- Needed: the gear that tilts a small camera through 90 degrees. 120 a year.
- Datum: the side face of the camera's cradle, on the tilt axis; z outwards.
- The cradle has M2 threads 6.5 mm either side of the axis. A fixed 4 mm journal stands out of its centre.
- The driving pinion is brass: 18 teeth, module 0.6, 20 degrees. Its axis is 27 mm away and its teeth span z = −0.5 to 3.5.
- A fixed ear starts at z = 6, and screw heads must pass it too.
- Torque at the wheel: 0.09 N m at peak.
- Runs dry and should be quiet, under a clear dome where grease would fog the view.

At 27 mm the pinion needs a partner of 2 × 27 / 0.6 − 18 = 72 teeth, a reduction of four. Acetal runs on brass without grease and quietly. The load is small: 0.09 N m at a 21.6 mm radius is 4.2 N on the teeth.

The wheel is a plain disc, 3 mm thick and 44.4 mm across the tips. It lies wholly within the pinion's width. M2 heads, 2 mm high, then end at z = 5, 1 mm from the ear.

A reamed 4 mm bore centres it on the journal, and two 2.2 mm holes take the screws, which transmit the torque. The blank is turned from rod and hobbed on its bore, so teeth and axis agree. Only a quarter of the teeth work, but hobbing all round is simpler than making a sector. They are thinned by 0.06 mm for backlash.

CAD program (CadQuery, mm):

```python
"""Tilt wheel."""

import math
import cadquery as cq

SIDES = (-1, 1)  # left, right
MODULE = 0.6
TILT_TEETH = 72
BACKLASH = 0.06
TILT_WHEEL_T = 3
TILT_WHEEL_SCREW = 6.5


def polar(r, angle):
    return r * math.cos(math.radians(angle)), r * math.sin(math.radians(angle))


def spur(teeth):
    """Involute teeth of 20 degrees, the first centred on +x."""
    pitch = MODULE * teeth / 2
    base, root, tip = pitch * math.cos(math.radians(20)), pitch - 1.25 * MODULE, pitch + MODULE
    involute = lambda r: math.sqrt((r / base) ** 2 - 1) - math.acos(base / r)
    half = lambda r: math.degrees((math.pi * MODULE / 2 - BACKLASH) / (2 * pitch) + involute(pitch) - involute(r))
    outline = cq.Workplane("XY").moveTo(*polar(root, half(root) - 360 / teeth))
    for middle in (360 * k / teeth for k in range(teeth)):
        outline = (
            outline.lineTo(*polar(root, middle - half(root)))
            .threePointArc(polar(pitch, middle - half(pitch)), polar(tip, middle - half(tip)))
            .threePointArc(polar(tip, middle), polar(tip, middle + half(tip)))
            .threePointArc(polar(pitch, middle + half(pitch)), polar(root, middle + half(root)))
        )
    return outline.close()


wheel = (
    spur(TILT_TEETH)
    .extrude(TILT_WHEEL_T)
    .faces(">Z")
    .workplane(origin=(0, 0, TILT_WHEEL_T))
    .hole(4)
    .pushPoints([(0, s * TILT_WHEEL_SCREW) for s in SIDES])
    .hole(2.2)
)

result = wheel
```
